Cables rise through the middle of a robot's base reducer, whose input shaft spins at up to 2,250 rpm. Something must stand between the two and turn with the output.

Depths count down from the output's top face. The output has a 29 mm bore and two M3 threads on a 37 mm circle. The input shaft has the same bore and starts 21 mm down. From 86 to 90 mm down, a fixed 28 x 35 x 4 lip seal must run on the piece, to hold in the gear grease. The end may reach 100 mm.

Inside, the cables have a plastic liner of 24.8 mm outside diameter, held by bushes made to press into a 25 mm bore. The output turns ±170° at up to 270°/s.

The 25 mm bore and the 28 mm seal leave a wall of 1.5 mm, and a seal lip runs on it for life. That calls for steel that can be hardened where the lip runs. C45 is turned and drilled, then the last 15 mm is induction hardened and ground. The seal sits well inside that track.

A 44 mm flange, 2 mm thick, lies on the output with two M3 screws. Below it the outside is 28.96 mm for 16 mm, which centres the tube in the 29 mm bore. That pilot ends before the spinning shaft begins. From there on the tube is 28 mm, with 0.5 mm of air all round.

It is 96 mm long and ends 94 mm below the output face, 4 mm past the seal. The edges are broken by 0.6 mm, except the pilot's lower one. Its step is only 0.48 mm, and it is drawn sharp. It must get a 0.3 mm chamfer before the tube is made, so that it finds its way into the 29 mm bore.

CAD program (build123d, mm):

```python
"""J1 cable tube.

The top of the flange is on z = 0 and Z points down the tube, so a depth below the output's top face is z - 2."""

import math
from dataclasses import dataclass
from build123d import *

STOCK = 2
PLAY = 0.04
CLEARANCE = {3: 3.4, 4: 4.5, 5: 5.5, 6: 6.6, 8: 9, 10: 11}
PITCH = {3: 0.5, 4: 0.7, 5: 0.8, 6: 1, 8: 1.25, 12: 1.5, 20: 1.5}


def under(z, x=0, y=0):
    return Plane((x, y, z), (1, 0, 0), (0, 0, -1))


def polar(radius, angle):
    return radius * math.cos(math.radians(angle)), radius * math.sin(math.radians(angle))


def ring(pcd, count, start=0):
    return tuple(polar(pcd / 2, start + 360 * k / count) for k in range(count))


def polygon(*corners):
    """An outline through corners (x, y) or (x, y, radius), anticlockwise."""
    with BuildSketch() as sketch:
        Polygon(*[c[:2] for c in corners], align=None)
        for x, y, radius in (c for c in corners if len(c) == 3):
            fillet(sketch.vertices().sort_by_distance((x, y, 0))[0], radius)
    return sketch.sketch


def spin(profile, plane=Plane.XY, mode=Mode.ADD):
    """Revolves corners (diameter, height) about the plane's normal."""
    section = Plane(plane.origin, plane.x_dir, -plane.y_dir) * polygon(*[(d / 2, z) for d, z in profile])
    revolve(section.faces(), Axis(plane.origin, plane.z_dir), mode=mode)


@dataclass(frozen=True)
class Holes:
    """Drilled from a plane. tap: threaded depth, d being the thread; sink: counterbore (d, depth); cone: countersink diameter.

    reamed_to: the depth at which the reamer stops in a through hole, and leaves a shoulder."""
    plane: Plane
    at: tuple
    d: float
    depth: float
    tap: float = 0
    sink: tuple = (0, 0)
    cone: float = 0
    ream: bool = False
    blind: bool = False
    reamed_to: float = 0

    @property
    def drill(self):
        return round(self.d - PITCH[self.d], 2) if self.tap else round(self.d - 0.2 * self.ream, 1)

    def apply(self):
        full = self.tap or self.reamed_to or self.depth - (self.ream and self.blind)
        over = 0 if self.blind else 1
        wall = [(self.d, -full), (self.drill, -full), (self.drill, -self.depth - over)] if full < self.depth else [(self.d, -full - over)]
        mouth = [(self.cone, 0), (self.d, (self.d - self.cone) / 2)] if self.cone else [(self.d, 0)]
        if self.sink[0]:
            mouth = [(self.sink[0], -self.sink[1]), (self.d, -self.sink[1])]
        above = 2 * STOCK if self.sink[0] else 1
        with BuildPart() as tool:
            spin([(0, above), (mouth[0][0], above), *mouth, *wall, (0, -self.depth - over - 0.3 * self.drill * self.blind)][::-1])
        add([self.plane.location * Pos(*p) * tool.part for p in self.at], mode=Mode.SUBTRACT)


def clear(plane, at, d, depth, **more):
    return Holes(plane, at, CLEARANCE[d], depth, **more)


def machine(cuts):
    for feature in cuts.values():
        feature.apply()


@dataclass(frozen=True)
class Round:
    """A turned shape along Z from 0: steps (diameter, up to z), outside and inside, with broken edges."""
    outside: tuple
    inside: tuple = ()
    edge: float = 0.4

    @property
    def length(self):
        return self.outside[-1][1]

    def wall(self, way):
        """Corners (diameter, z) of the outside (1) or the inside (-1)."""
        steps = self.outside if way > 0 else self.inside or ((0, self.length),)
        corners = []
        for k, (d, z1) in enumerate(steps):
            z0, broken = steps[k - 1][1] if k else 0, d - 2 * way * self.edge
            proud = [d > 0 and (not 0 <= i < len(steps) or way * (d - steps[i][0]) > 2 * self.edge) for i in (k - 1, k + 1)]
            corners += [(broken, z0), (d, z0 + self.edge)] if proud[0] else [(d, z0)]
            corners += [(d, z1 - self.edge), (broken, z1)] if proud[1] else [(d, z1)]
        return corners

    def apply(self):
        spin(self.wall(1) + self.wall(-1)[::-1])


@dataclass(frozen=True)
class Reducer:
    """Strain wave unit with a crossed roller bearing: output face on z = 0, flange at the back. Bolt circles are (diameter, count, thread)."""
    kind: str
    ratio: int
    od: float
    flange: float
    body: float
    length: float
    bearing: float
    output: float
    gear: float
    fixing: tuple
    driving: tuple
    bore: float
    grams: tuple  # circular spline, roller ring, flexspline, wave generator
    pilot: float = 0  # raised on the output
    dowel: float = 0
    shaft: tuple = (0, 0)  # input shaft: diameter, length behind the back face
    hub: tuple = (0, 0, 0, 0)  # keyed input hub: bore, key, from z, to z
    turn: float = 0  # where the output bolt circle starts
    clock: float = 0  # where the flange's bolt circle starts

    @property
    def holes(self):
        return ring(*self.fixing[:2], self.clock)

    @property
    def taps(self):
        return ring(*self.driving[:2], self.turn)

    @property
    def pin_angle(self):
        return self.turn + 180 / self.driving[1]

    @property
    def pin(self):
        return (polar(self.driving[0] / 2, self.pin_angle),)


R1 = Reducer("hollow size 25", 50, 110, 12, 90, 48, 14, 78, 63.5, (100, 8, 5), (66, 8, 5), 29, (1040, 145, 550, 365), pilot=52, dowel=4, shaft=(42, 21))
R4 = Reducer("hollow size 17", 50, 80, 8, 62, 38, 10, 53, 43, (71, 8, 4), (44, 8, 4), 19, (440, 50, 210, 100), pilot=34, dowel=3, shaft=(25, 21))
TUBE_SCREWS = {R1: ring(37, 2, 90), R4: ring(27, 2, 90)}
TUBE_SEAL = (28, 35, 4)
TUBE_FLANGE, TUBE_PILOT = 2, 18
J1_TUBE = Round(((44, TUBE_FLANGE), (R1.bore - PLAY, TUBE_PILOT), (TUBE_SEAL[0], 96)), ((25, 96),), 0.6)
TUBE_CUTS = {r: {"screws": clear(under(0), screws, 3, TUBE_FLANGE)} for r, screws in TUBE_SCREWS.items()}
shape = J1_TUBE
cuts = TUBE_CUTS[R1]

with BuildPart() as part:
    shape.apply()
    machine(cuts)

result = part.part
```
